The top bar joins the upper ends of a desktop printer's two uprights, each 40 × 20 mm with its long side across the machine, centred 175 mm either side of the middle, and with two M5 threads 15 mm deep, 10 mm either side of its own centre. A 40 N sideways knock on the print head puts up to 5.3 N·m on each joint (20 N per upright over half its 530 mm). Rubber caps 2 mm thick, each with a 5 mm long peg for a 4.2 mm hole and two keys, 10.4 × 1.2 mm and 2.5 mm long, centred 7.4 mm above and below the peg, must finish the ends flush with the uprights' outer faces, 390 mm apart; 2,000 bars are needed a year for indoor use.

Sawn 20 × 20 V-slot rail in 6063-T6 suits this piece, because its section already has the 4.2 mm core for the cap's peg and slots for the keys. Two 2 mm caps leave a length of 386 mm.

Four 5.5 mm holes stand at 165 and 185 mm either side of the middle, over the uprights' threads. They are counterbored 9.5 mm wide to the slot's floor, 6.1 mm down, so a 5 mm high M5 head lies below the top face. That leaves 13.9 mm of rail under the head, and an M5 × 25 screw reaches 11.1 mm into the upright.

The two screws of a joint are 20 mm apart, so 5.3 N·m pulls one of them with at most about 265 N, which is little for M5. The outer hole's edge is 5.25 mm from the bar's end, just clear of the 5 mm peg. The bar is anodised black after drilling.

The part in build123d (millimetres):

```python
"""Top bar."""

import math
from functools import cache
from build123d import *

CLEAR = {2: 2.4, 3: 3.4, 4: 4.5, 5: 5.5}  # clearance holes
DRILL_POINT = 0.3  # height of a 118 degree point over its diameter
CELL, CELL_R, CORE_D = 20, 1.5, 4.2
HALF_CELL = CELL / 2
SLOT_MOUTH, SLOT_NECK, SLOT_WIDE, SLOT_LIP, SLOT_DEPTH, SLOT_WEB = 9.2, 6.2, 11, 1.8, 6.1, 1.5
COUNTERBORE = {4: 8, 5: 9.5}
CAP_T = 2
WIDTH = 390
SIDE_X = WIDTH / 2
POST_X = SIDE_X - CELL
BAR_L = WIDTH - 2 * CAP_T
POST_CORES = [side * POST_X + k * HALF_CELL for side in (-1, 1) for k in (-1, 1)]
X = Vector(1, 0, 0)
Z = Vector(0, 0, 1)


def outline(points, holes=()):
    """A sketch through (x, y) or (x, y, corner radius), less holes given as (diameter, centres)."""
    with BuildSketch() as sketch:
        corners = [p[:2] for p in points]
        turn = sum(a[0] * b[1] - b[0] * a[1] for a, b in zip(corners, corners[1:] + corners[:1]))
        Polygon(*(corners if turn > 0 else corners[::-1]), align=None)
        for x, y, radius in (p for p in points if len(p) == 3):
            fillet(sketch.vertices().sort_by_distance((x, y, 0))[0], radius)
        for d, centres in holes:
            with Locations(*centres):
                Circle(d / 2, mode=Mode.SUBTRACT)
    return sketch.sketch


def mirrored(points):
    """An outline from its right half."""
    return points + [(-p[0], *p[1:]) for p in reversed(points)]


def drill(d, depth, mouths, along, point=False):
    """Cuts holes from their mouths along a direction; a blind one may end in the drill's point."""
    planes = [Plane(mouth, z_dir=along) for mouth in mouths]
    tips = [Solid.make_cone(d / 2, 0, DRILL_POINT * d, plane.offset(depth)) for plane in planes if point]
    add([Solid.make_cylinder(d / 2, depth, plane) for plane in planes] + tips, mode=Mode.SUBTRACT)


@cache
def v_slot(cells):
    """The section of a 20 series V-slot rail, cells wide."""
    web = SLOT_WEB / math.sqrt(2)
    floor, lip = HALF_CELL - SLOT_DEPTH, HALF_CELL - SLOT_LIP
    slot = outline(mirrored([(floor - web, floor), (SLOT_WIDE / 2, SLOT_WIDE / 2 + web), (SLOT_WIDE / 2, lip), (SLOT_NECK / 2, lip),
                             (SLOT_NECK / 2, HALF_CELL - (SLOT_MOUTH - SLOT_NECK) / 2), (SLOT_MOUTH / 2, HALF_CELL)]))
    wall = HALF_CELL - SLOT_WIDE / 2 - SLOT_LIP
    room = outline(mirrored([(wall, -lip), (wall, wall + web - HALF_CELL), (SLOT_DEPTH, web - floor), (SLOT_DEPTH, floor - web), (wall, HALF_CELL - wall - web), (wall, lip)]))
    end = (cells - 1) * HALF_CELL
    with BuildSketch() as section:
        RectangleRounded(cells * CELL, CELL, CELL_R)
        with GridLocations(CELL, 0, cells, 1):
            Circle(CORE_D / 2, mode=Mode.SUBTRACT)
            add(slot, mode=Mode.SUBTRACT)
            add(slot, rotation=180, mode=Mode.SUBTRACT)
        with Locations(Location((end, 0), -90), Location((-end, 0), 90)):
            add(slot, mode=Mode.SUBTRACT)
        if cells == 2:
            add(room, mode=Mode.SUBTRACT)
    return section.sketch


def bolt_holes(size, places, face, rise=0):
    """Clearance holes across a rail, counterbored to the floor of the slot on one face."""
    mouths = [X * x + face * HALF_CELL + Z * rise for x in places]
    drill(CLEAR[size], CELL, mouths, -face)
    drill(COUNTERBORE[size], SLOT_DEPTH, mouths, -face)


with BuildPart() as rail:
    extrude(Plane.YZ * v_slot(1), BAR_L / 2, both=True)
    bolt_holes(5, POST_CORES, Z)

result = rail.part
```
